This lever opens both contact arms of a breaker pole. It turns 19.7° on a fixed 2.5 mm pin. Positions are (forward, up) from the pin with contacts shut; x is from the pole's left face.

- Arms: 5.2 mm bores, turning on the lever; 1.5 mm thick at x 5.3, 2 mm at x 17.5. Up to 325 V between them. Lift them after 6.7° by their tail edges, which run 52° below forward, 2.9 mm off the pin.
- Arm springs: 5 mm, 13.6 N, seats at (−2.5, −11).
- Opening spring: 5 mm, 9.8 N, at (8.9, −10.3), x 9.1.
- Catch: 1.2 mm thick, 2.9 mm hole at (−2.4, 11.4). It holds a 1.5 mm link wire at (1, 8.5), loaded with 48 N; stop it after folding 41° down or 4° up.
- Latch: 2 mm thick, 2.6 mm hole at (−12.2, 5.6), takes 10 N. Stop at (−14.4, 9.2), 3 mm spring at (−5, 18.2).

Catch and latch start at x 10.2. Yearly: 180,000.

The lever joins two arms with up to 325 V between them, so it must insulate. It is moulded in flame-retardant PA6-GF30.

Everything grows from one 2 mm plate at x 8.1 to 10.1, between the arms. Seats, posts and studs rise from it along the pivot, so the mould opens in that direction without slides.

A 5 mm sleeve with a 2.7 mm bore runs on the pin and carries both arms. Shoulders of 7 mm diameter keep them 0.1 mm off sideways. Each arm has a 3.2 mm post that reaches its tail only after 6.7°. This lost motion lets the lever travel on when the tips have met, which loads the contact springs. Rimmed pockets hold those springs, and a peg holds the opening spring.

Catch and latch turn on studs of 2.8 and 2.4 mm, staked over them. The catch's stud sees at most (48 + 10) N / 6.2 mm², about 9 MPa in shear. The link's end passes through a curved slot, 1.9 mm wide, whose ends stop the catch.

The part in OpenSCAD (millimetres):

```openscad
// Carrier.

$fn = 96;

eps = 0.01;
PITCH = 27;
DRAFT = 0.6;
PLAY = 0.1;
AXLE = [70, 55];
MAIN_X = 17.5;
MAIN_T = 2;
BYPASS_X = 5.3;
BYPASS_T = 1.5;
PIVOT = [55, 50];
PIN_D = 2.5;
SLEEVE_D = 5;
CARRIER_X = [8.1, 10.1];
LATCH_X = [10.2, 12.2];
CATCH_T = 1.2;
OFF = -69;
CRANK_R = 4.3;
CRANK_ANGLE = 174;
OPEN = 13;
KNEE = [1, 8.5];
CATCH_L = 4.5;
CATCH_ANGLE = -40;
CATCH_PEG_D = 2.8;
LATCH_PEG_D = 2.4;
BEAK = 8.5;
BEAK_ANGLE = -108;
TOOTH = 7.5;
RESET = 4;  // the catch can swing up this far past the latch's tooth, which springs back under it
LINK_D = 1.5;
SPRING_Z = -11;
SPRING_WALL = -2.5;
TAIL_ANGLE = -52;
TAIL_EDGE = 2.9;
POST_R = 1.6;
LATCH_SPRING_L = 6;

function turned(point, angle, about = [0, 0]) =
    about + [point.x * cos(angle) - point.y * sin(angle), point.x * sin(angle) + point.y * cos(angle)];

function bearing(a, b) = atan2(b.y - a.y, b.x - a.x);

function corner_angle(a, b, opposite) = acos((a * a + b * b - opposite * opposite) / (2 * a * b));

function crank(handle) = turned([CRANK_R, 0], CRANK_ANGLE + handle, AXLE);

// How far the freed catch has turned when the carrier is open and the handle stands at this angle.
function collapse(handle) =
    let (peg = turned(CATCH_PEG, -THROW, PIVOT))
    bearing(peg, crank(handle)) - corner_angle(CATCH_L, norm(crank(handle) - peg), LINK_L) + THROW - CATCH_ANGLE;

CRANK_ON = crank(0);
KNEE_ON = turned(KNEE, 0, PIVOT);
CATCH_PEG = turned([-CATCH_L, 0], CATCH_ANGLE, KNEE);
LATCH_PEG = turned([BEAK, -TOOTH], BEAK_ANGLE, CATCH_PEG);
LATCH_SEAT = [1.2, 12.6];
LATCH_STOP = [-2.2, 3.6];
OPENING_SEAT = [8.9, -10.3];
LINK_L = norm(KNEE_ON - CRANK_ON);
CARRIER_SEAT = LATCH_PEG + LATCH_SEAT + [LATCH_SPRING_L, 0];
THROW = bearing(PIVOT, KNEE_ON) - bearing(PIVOT, crank(OFF))
    - corner_angle(norm(KNEE), norm(crank(OFF) - PIVOT), LINK_L);
WIPE = THROW - OPEN;

// A (u, z) profile about centre, extruded along x from start to end, where it has the size top; u runs along -y.
module layer(start, end, centre = [0, 0], top = 1) {
    translate([start, -centre.x, centre.y])
        mirror([end < start ? 1 : 0, 0, 0])
            rotate([90, 0, 90])
                linear_extrude(height = abs(end - start), scale = top)
                    mirror([1, 0]) children();
}

module box(a0, a1, b0, b1) {
    translate([a0, b0]) square([a1 - a0, b1 - b0]);
}

module disc(radius, centre) {
    translate(centre) circle(radius);
}

// A disc that narrows by DRAFT degrees.
module drafted_disc(start, end, radius, centre = [0, 0]) {
    layer(start, end, centre, 1 - abs(end - start) * tan(DRAFT) / radius) circle(radius);
}

// A box that narrows by DRAFT degrees, or widens with grow = 1.
module drafted_box(start, end, a0, a1, b0, b1, grow = -1) {
    change = 2 * grow * abs(end - start) * tan(DRAFT);
    size = [a1 - a0, b1 - b0];
    layer(start, end, [a0 + a1, b0 + b1] / 2, [1 + change / size.x, 1 + change / size.y])
        square(size, center = true);
}

function unit(v) = v / norm(v);

function corner(a, p, b) =
    len(p) == 2 ? [p] :
    let (
        tip = [p.x, p.y],
        to_a = unit([a.x, a.y] - tip),
        to_b = unit([b.x, b.y] - tip),
        half = acos(to_a * to_b) / 2,
        centre = tip + unit(to_a + to_b) * p[2] / sin(half),
        sweep = (cross(to_a, to_b) < 0 ? 1 : -1) * (90 - half),
        steps = 12
    )
    [for (i = [-steps:steps]) turned([p[2], 0], bearing(centre, tip) + sweep * i / steps, centre)];

// A polygon; a third number rounds its corner.
module poly(corners) {
    n = len(corners);
    polygon([for (i = [0:n - 1]) each corner(corners[(i + n - 1) % n], corners[i], corners[(i + 1) % n])]);
}

module slot_arc(centre, radius, start, size, width) {
    steps = 24;
    for (i = [0:steps - 1])
        hull()
            for (k = [i, i + 1])
                disc(width / 2, turned([radius, 0], start + size * k / steps, centre));
}

// Passes through the catch or the latch and is staked hot over it
module stud(centre, diameter, root, end, fitted) {
    height = 0.5 * (fitted ? 1 : 1.5 * 1.5);
    layer(root - eps, end + height) disc(diameter / 2, centre);
    if (fitted)
        layer(end, end + height) disc(diameter / 2 * 1.5, centre);
}

fitted = true;

left = CARRIER_X[0];
right = CARRIER_X[1];
post = turned([10.8, TAIL_EDGE + POST_R], TAIL_ANGLE + WIPE);
slack = 2 * PLAY / CATCH_L * 180 / PI;

module plate() {
    difference() {
        union() {
            poly([[-4.7, -14.7], [0, -14.7], [OPENING_SEAT.x, -13], [OPENING_SEAT.x, -7.5], [12, -5.5], [11, -3],
                  [4.5, 1], [4, 11], [-3, 21.3], [-6.1, 21.3], [-6.1, 15], [-7.4, 10.5], [-15.6, 10.5, 1],
                  [-15.6, 3.5, 1], [-9, 1], [-4.7, -5]]);
            disc(POST_R + 0.2, post);
            translate(OPENING_SEAT) box(-eps, 2, -1.4, 1.4);
        }
        translate(CARRIER_SEAT) box(-2, 0, -1.9, 1.9);
        // the link's end runs in this slot, whose ends stop the catch
        slot_arc(CATCH_PEG, CATCH_L, CATCH_ANGLE + collapse(0) + slack, RESET - collapse(0) - 2 * slack,
                 LINK_D + 4 * PLAY);
    }
}

// seat of a contact spring
module spring_seat(root, end, way) {
    difference() {
        drafted_box(root - way * eps, end, SPRING_WALL - 2, SPRING_WALL + 1, SPRING_Z - 3.6, SPRING_Z + 3.6);
        drafted_box(root - way * 2 * eps, end + way * eps, SPRING_WALL + 0.03, 0, SPRING_Z - 2.7, SPRING_Z + 2.7,
                    grow = 1);
    }
}

difference() {
    union() {
        layer(left, right) plate();
        for (side = [[left, BYPASS_X, BYPASS_T, -1], [right, MAIN_X, MAIN_T, 1]]) {
            root = side[0];
            arm = side[1];
            thickness = side[2];
            way = side[3];
            spring_seat(root, arm + way * 2.3, way);
            // post that lifts the arm; it ends within the arm's thickness
            drafted_disc(root - way * eps, arm + way * 0.3, POST_R + 0.02, post);
            drafted_disc(root - way * eps, arm - way * (thickness / 2 + PLAY), 3.5);
        }
        layer(BYPASS_X - BYPASS_T / 2 - PLAY, MAIN_X + MAIN_T / 2 - PLAY) circle(SLEEVE_D / 2);
        // the latch's stop and spring seat
        layer(right - eps, LATCH_X[1]) {
            disc(1, LATCH_PEG + LATCH_STOP);
            translate(CARRIER_SEAT) difference() {
                box(-0.9, 1.8, -2.8, 2.8);
                box(-2, 0, -1.9, 1.9);
            }
        }
        layer(right, LATCH_X[1])
            translate(CARRIER_SEAT) box(-1.5, eps, -0.7, 0.7);
        stud(CATCH_PEG, CATCH_PEG_D, right, LATCH_X[0] + CATCH_T + PLAY, fitted);
        stud(LATCH_PEG, LATCH_PEG_D, right, LATCH_X[1] + PLAY, fitted);
    }
    layer(0, PITCH) circle(PIN_D / 2 + PLAY);
}
```
